This piece ends a robot's forearm. It houses the joint that rolls the wrist and connects that joint to the forearm's tube. 300 a year are needed.

Levels are measured from the mouth, where the wrist begins:

- 0 to 4 mm: a shaft seal of 76 mm outside diameter.
- To 24.5 mm: output bearing and motor flange, 75 mm across, clamped together against a shoulder by six M3 screws on a 69 mm circle.
- Behind: motor and circuit board, up to 61 mm across, pass through.
- 56 mm: the end face of the tube, 82 mm outside, with a socket of 73 mm bore and 26 mm depth.

The wrist's outside is 80 mm. The joint gives up to 70 N m of torque, and the stretched wrist with its payload bends the tube connection with about 35 N m. The connection must have no play and must come apart for service.

All features share one axis and the seats must be concentric, so the barrel is turned from 6061-T6 and anodised.

The bearing seat is bored to 75 mm and the passage behind it to 62.5 mm. The shoulder between them is 6.2 mm wide, enough for six M3 threads, 8 mm deep. The outside is 80 mm, with a shallow waist, and widens to 82 mm to meet the tube.

A spigot of 72.96 mm enters the socket by 25 mm. Its wall is 5.2 mm. Eight radial M3 screws hold it, and four 4 mm dowels remove the play; their holes are reamed with the tube in place. The dowels have pulling threads and come out from outside, as the motor leaves no room to drive them inward.

Even without the screws the dowels suffice. Torque puts 70 / (4 x 0.0365) = 480 N on each, and bending adds 35 / 0.073 = 480 N on an opposite pair. Together that is 680 N, or 33 MPa on the spigot's wall.

The part in build123d (millimetres):

```python
"""Forearm barrel."""

import math
from types import SimpleNamespace as Sizes
from build123d import *

ELBOW_CRANK = 48  # J4 ahead of both tubes' centre lines
FOREARM = 603  # J4 to J6, along the tube
WRIST_SIDE = 118  # J7 beside J5
GAP = 0.5  # between two links that turn on each other
PLAY = 0.04  # off a spigot in its H7 bore
TIGHT = 0.02  # dowels in their reamed holes
NIP = 0.1  # a clamped bearing stands proud of its seat
LEAD = 0.5  # lead-in chamfers
PITCH = {3: 0.5, 4: 0.7, 5: 0.8, 6: 1, 8: 1.25, 10: 1.5}
CLEAR = {3: 3.4, 4: 4.5, 5: 5.5, 6: 6.6, 8: 9, 10: 11}
HEAD_D = {3: 5.5, 4: 7, 5: 8.5, 6: 10, 8: 13, 10: 16}  # ISO 4762
LARGE = Sizes(
    name="Large", outside=156, bore=126, seal=(152, 8), band=16, case=124, web=10, shield=9, tube=(21.5, 19), shaft_bore=25, board=120, board_flats=99, posts=(94, 25), leads=(102, 11), feeds=3,
    gear=Sizes(size=40, d=135, wide=17, pilot=(110, 4), pitch=101.6, cup=46, boss=64, boss_bore=36, boss_t=10, hub=22, grams=(850, 320, 440), torques=(345, 484, 738)),
    cross=Sizes(bore=105, d=151, wide=13.5, pitch=124, roller=6, head=132, drop=10.5, grams=(730, 555), kilonewtons=50),
    motor=Sizes(d=115, stack=25, wind=6.5, gap_d=87, bore=72, rim=2.8, slots=24, poles=28, grams=(549, 370, 367), torque=4.3, rpm=2750),
    brake=Sizes(d=84, long=18, seat=35, torque=5, watts=12, grams=480), front=(30, 42, 7), neck=(35, 42, 4), rear=(40, 52, 7), tail=(30, 37, 4), ring=(44.5, 18.5, 2), flange=(142, 15.5, 50, 24),
    dowel=(6, 20), mount=(4, 30, 20, 143), spline=(6, 30, 12, 120), cup=(6, 20, 16, 54), rim=(5, 16, 12), face=(8, 30, 8, 88), clamp=5, clamp_ring=(70, 102), trunk=6.6, tongue=44, masts=(0, 85), spring=(0.5, 3))
MEDIUM = Sizes(
    name="Medium", outside=108, bore=88, seal=(103, 4), band=13, case=86, web=7, shield=9, tube=(13.5, 11), shaft_bore=16, board=84, board_flats=84, posts=(66, 17), leads=(68, 7.5), feeds=2,
    gear=Sizes(size=32, d=96, wide=14, pilot=(94, 2), pitch=81.3, cup=40, boss=52, boss_bore=24, boss_t=5, hub=18, grams=(340, 165, 230), torques=(178, 281, 433)),
    cross=Sizes(bore=84, d=100, wide=10, pitch=92, roller=3, drop=1, grams=75, kilonewtons=18),
    motor=Sizes(d=76, stack=25, wind=5, gap_d=54, bore=40, rim=2, slots=18, poles=20, grams=(277, 155, 200), torque=2, rpm=3800),
    brake=Sizes(d=58, long=13, seat=22, torque=2, watts=7, grams=195), front=(20, 32, 7), neck=(22, 28, 4), rear=(25, 37, 7), tail=(20, 27, 4), ring=(34, 13.5, 1.5), flange=(97, 11.5, 38, 20),
    dowel=(4, 12), mount=(3, 20, 18, 92), spline=(3, 10, 16, 89), cup=(5, 12, 14, 43), rim=(4, 12, 16), face=(5, 20, 10, 56), clamp=4, clamp_ring=(44, 66), trunk=5, tongue=33, masts=(0, 22), spring=(0.4, 2.2))
SMALL = Sizes(
    name="Small", outside=80, bore=62.5, seal=(76, 4), band=10, case=60, web=13, shield=7, tube=(10.5, 8), shaft_bore=12, board=61, board_flats=61, posts=(48, 20), leads=(47, 5.5), feeds=1,
    gear=Sizes(size=17, d=60, wide=6.5, pilot=(48, 2.5), pitch=43.2, cup=28, boss=31, boss_bore=18, boss_t=4, hub=11, grams=(75, 28, 38), torques=(31, 51, 70)),
    cross=Sizes(bore=45, d=75, wide=8, pitch=57, roller=3, head=61, drop=7, grams=(125, 110), kilonewtons=12),
    motor=Sizes(d=50, stack=14, wind=4, gap_d=35, bore=26, rim=1.6, slots=18, poles=20, grams=(69, 43, 49), torque=0.42, rpm=3800),
    brake=Sizes(d=40, long=13, seat=16, torque=0.5, watts=5, grams=85), front=(15, 24, 5), neck=(17, 23, 3), rear=(17, 26, 5), tail=(15, 21, 4), ring=(29, 11.25, 1.28), flange=(70, 9, 29, 16),
    dowel=(3, 8), mount=(3, 20, 6, 69), spline=(3, 14, 8, 54), cup=(3, 10, 12, 25), rim=(3, 8, 8), face=(4, 10, 6, 39), clamp=0, trunk=3.6, tongue=26.5, masts=(18, 7.5), spring=(0.3, 1.8))
SPLINE_TOP = 2  # the circular spline's front face
CASE_FLANGE = 5
MEDIUM_CASE = Sizes(flange=18, sunk=6, land=12)  # its flange runs back to the cup's floor, over sunk screws; the length of the housing's narrow bore behind it, round their threads
RING_NUT = Sizes(thread=102, pitch=1, bore=97, high=8, relief=3, notches=6, notch=(6, 2))  # tightened to 200 N m with a castellated socket, on low-strength thread locker
BOARD_T = 1.6
BRAKE_PLATE = 1.5  # the brake's friction plate, which the board's standoffs clamp
RING_OFF = 1.3
BRIDGE = Sizes(post=7, t=5, arm=7)  # over the board; it carries the bearing of the output's pole ring
MOTOR_LEADS = 120
for j in (LARGE, MEDIUM, SMALL):  # levels along each joint
    j.z_spline = SPLINE_TOP - j.gear.wide
    j.z_cross = j.z_spline - j.cross.drop
    j.z_case = j.z_cross - j.cross.wide
    j.z_seat = j.z_case - (MEDIUM_CASE.flange if j is MEDIUM else CASE_FLANGE)
    j.z_mount = j.z_case - MEDIUM_CASE.sunk if j is MEDIUM else j.z_cross
    j.z_boss = SPLINE_TOP - j.gear.cup
    j.z_stack = j.z_boss - j.web - 1 - j.motor.wind
    j.z_shield = j.z_stack - j.motor.stack - max(j.motor.wind + 2, 7)
    j.z_rear = j.z_shield + NIP - j.rear[2]
    j.z_brake = j.z_shield - j.shield
    j.z_board = j.z_brake - BRAKE_PLATE - j.posts[1]
    j.z_ring = j.z_board - BOARD_T - RING_OFF
    j.z_bridge = j.z_board - BOARD_T - BRIDGE.post
    j.z_hub = j.z_bridge - j.tail[2] - 0.3
    j.board_at = Pos(0, 0, j.z_board) * Rot(0, 0, MOTOR_LEADS) * Rot(180, 0, 0)
    j.z_rim = (j.flange[1] + SPLINE_TOP) / 2
    j.shield_d = j.case - 5
    j.floor = j.face[1] - j.clamp - j.flange[1] + SPLINE_TOP + 1.5  # wall that is screwed to a face flange
J5_BARREL = 56
WAIST = 1.2  # off a barrel's diameter between its collars
COVER_BAND, SPIGOT = 28, 25  # band over a tube's screws, and the spigot under it
ELBOW = Sizes(joint=MEDIUM, socket=None, spigot=75, nose=49, hand=-1, crank=ELBOW_CRANK, rise=88, drum=115, seam=52, crown=48, sag=11, edge=2,
              neck=86, throat=63, bulge=12, waist=((-20, 36), (42, 20), -33, 36), wrap=(-92, 10), blend=11, wall=5, cap=(106, 86, 94, -43), band=4)
WRIST = Sizes(d=SMALL.outside, mouth=58, branch=WRIST_SIDE - 58 - GAP, room=70, blend=13, flare_from=14, flare=99, rim=73, crown=87, thread=88)
FORE_TUBE = Sizes(d=80, bore=72, long=FOREARM - ELBOW.rise - WRIST.branch - GAP - J5_BARREL, ends=((ELBOW.neck, ELBOW.spigot, 4, 8, 12), (82, 73, 3, 8, 12)))
DOWN = (Align.CENTER, Align.CENTER, Align.MAX)


def polar(r, angle, z=0):
    return (r * math.cos(math.radians(angle)), r * math.sin(math.radians(angle)), z)


def outline(points):
    """A closed half section from (diameter, z) corners, as (diameter, z, point on the arc that leads there).
    A third figure is a chamfer at that corner or, if negative, a radius; ("arc", d, z) is a point on an arc to the next corner."""
    path, via = [], None
    for k, p in enumerate(points):
        if p[0] == "arc":
            via = p[1:]
            continue
        if len(p) == 2:
            path.append((*p, via))
        else:
            here = Vector(p[0] / 2, p[1])
            a, b = ((Vector(q[0] / 2, q[1]) - here).normalized() for q in (points[k - 1], points[(k + 1) % len(points)]))
            half = math.radians(a.get_angle(b)) / 2
            leg = p[2] if p[2] > 0 else -p[2] / math.tan(half)
            start, end, mid = here + a * leg, here + b * leg, here - (a + b).normalized() * p[2] * (1 / math.sin(half) - 1)
            path += [(2 * start.X, start.Y, None), (2 * end.X, end.Y, (2 * mid.X, mid.Y) if p[2] < 0 else None)]
        via = None
    return path


def half_section(points):
    path = outline(points)
    with BuildSketch(Plane.XZ) as section:
        with BuildLine():
            for (d0, z0, _), (d1, z1, via) in zip(path, path[1:] + path[:1]):
                if via:
                    ThreePointArc((d0 / 2, z0), (via[0] / 2, via[1]), (d1 / 2, z1))
                else:
                    Line((d0 / 2, z0), (d1 / 2, z1))
        make_face()
    return section.sketch


def on_circle(count, circle, z, start=0, turn=Location()):
    return [Pos(*polar(circle / 2, start + 360 * k / count, z)) * turn for k in range(count)]


def on_rim(count, d, z, start=0):
    """Places round a cylinder, with Z pointing outward."""
    return [Rot(0, 0, start + 360 * k / count) * Pos(d / 2, 0, z) * Rot(0, 90, 45) for k in range(count)]


def holes(name, kind, d, depth, places, blind=False, sunk=0, pitch=None, paired=False):
    """A pattern of holes along -Z of each place. kind: plain, ream, tap, counterbore or countersink; for the last three d is the thread."""
    pitch = pitch or PITCH.get(d)
    hole = Sizes(name=name, kind=kind, d=d, depth=depth, places=places, blind=blind, sunk=sunk, pitch=pitch, paired=paired, drill=d, deep=depth)
    if kind == "tap":
        hole.drill, hole.deep = round(d - pitch + 0.001, 1), depth + 2 * pitch
    elif kind in ("counterbore", "countersink"):
        hole.drill, hole.head = CLEAR[d], HEAD_D[d] + 0.5 if kind == "counterbore" else 2.24 * d + 2 * sunk
    return hole


def drill(patterns):
    """Cuts hole patterns from the part that is being built."""
    for h in patterns:
        with Locations(*h.places):
            if h.kind == "counterbore":
                CounterBoreHole(h.drill / 2, h.head / 2, h.sunk, h.depth)
            elif h.kind == "countersink":
                CounterSinkHole(h.drill / 2, h.head / 2, h.depth, 90)
            else:
                Cylinder(h.d / 2, h.depth, align=DOWN, mode=Mode.SUBTRACT)
            if h.kind == "tap" and h.blind:
                Cylinder(h.drill / 2, h.deep, align=DOWN, mode=Mode.SUBTRACT)


def pinned(places):
    """A ring of radial fasteners: the places of its screws, and of the four dowels that clock the link and take its moments without play."""
    step = len(places) // 4
    return [p for k, p in enumerate(places) if k % step], places[::step]


def dowel_holes(m, depth, places, blind=False):
    """Sleeve and spigot have pilot holes only, until they are screwed together on their butt faces. Each hole is then drilled and reamed through both at once,
    so that its dowel is tight in both. The two are numbered, washed and kept as a pair."""
    return holes("link dowels", "ream", m + 1 - TIGHT, depth, places, blind, paired=True)


def spigot_holes(m, depth, places, blind=False):
    screws, dowels = pinned(places)
    return [holes("link screws", "tap", m, depth, screws, blind), dowel_holes(m, depth, dowels, blind)]


def nut_relief():
    """Its diameter, and the levels of its two walls; the output bearing's face lies between them."""
    return RING_NUT.thread + 0.4, MEDIUM.z_cross + RING_NUT.relief / 2, MEDIUM.z_cross - RING_NUT.relief / 2


def mouth_section(j):
    """Seal seat, bearing seat and shoulder of every housing, from the mouth inward. The medium ones have the ring nut's M102 x 1 thread, and their bearing seat centres the motor case too."""
    seal = [(j.seal[0], 0, 0.3), (j.seal[0], -j.seal[1])]
    if j is MEDIUM:
        t, (relief, high, low), narrow, end = RING_NUT.thread, nut_relief(), j.case + GAP, j.z_seat - MEDIUM_CASE.land
        return [*seal, (t, -j.seal[1]), (t, high), (relief, high), (relief, low), (j.cross.d, low, LEAD), (j.cross.d, j.z_seat), (narrow, j.z_seat, 0.3), (narrow, end), (j.bore, end)]
    return [*seal, (j.cross.d, -j.seal[1]), (j.cross.d, j.z_seat), (j.bore, j.z_seat)]


def mount_screws(j, z):
    return on_circle(*j.mount[2:], z, 90)


def mouth_holes(j):
    m, long, *_ = j.mount
    return [holes("joint screws", "tap", m, long - (j.z_mount - j.z_seat) + 1, mount_screws(j, j.z_seat), blind=True)]


def waisted(d, start, end):
    """A barrel's outside from its mouth downward, with the shallow waist between its two collars."""
    return [(d, 0, 0.3), (d, -start), (d - WAIST, -start - 3), (d - WAIST, -end + 3), (d, -end)]


def tube_screws(end, d, z):
    return on_rim(end[4], d, z, 180 / end[4])


def barrel_section(j, long, end):
    spigot = end[1] - PLAY
    collar = [(j.outside, -long + 7), (end[0], -long + 3)] if end[0] > j.outside else []
    return [*mouth_section(j)[::-1], *waisted(j.outside, long / 3, long - 12), *collar, (end[0], -long, 0.3), (spigot, -long), (spigot, -long - SPIGOT, 1), (j.bore, -long - SPIGOT, LEAD)]


def barrel_holes(j, long, end):
    return [*mouth_holes(j), *spigot_holes(end[2], (end[1] - j.bore) / 2 + 1, tube_screws(end, end[1], -long - COVER_BAND / 2))]


J5_SIZES = (SMALL, J5_BARREL, FORE_TUBE.ends[1])
points = barrel_section(*J5_SIZES)
patterns = barrel_holes(*J5_SIZES)

with BuildPart() as piece:
    revolve(half_section(points), Axis.Z)
    drill(patterns)

result = piece.part
```
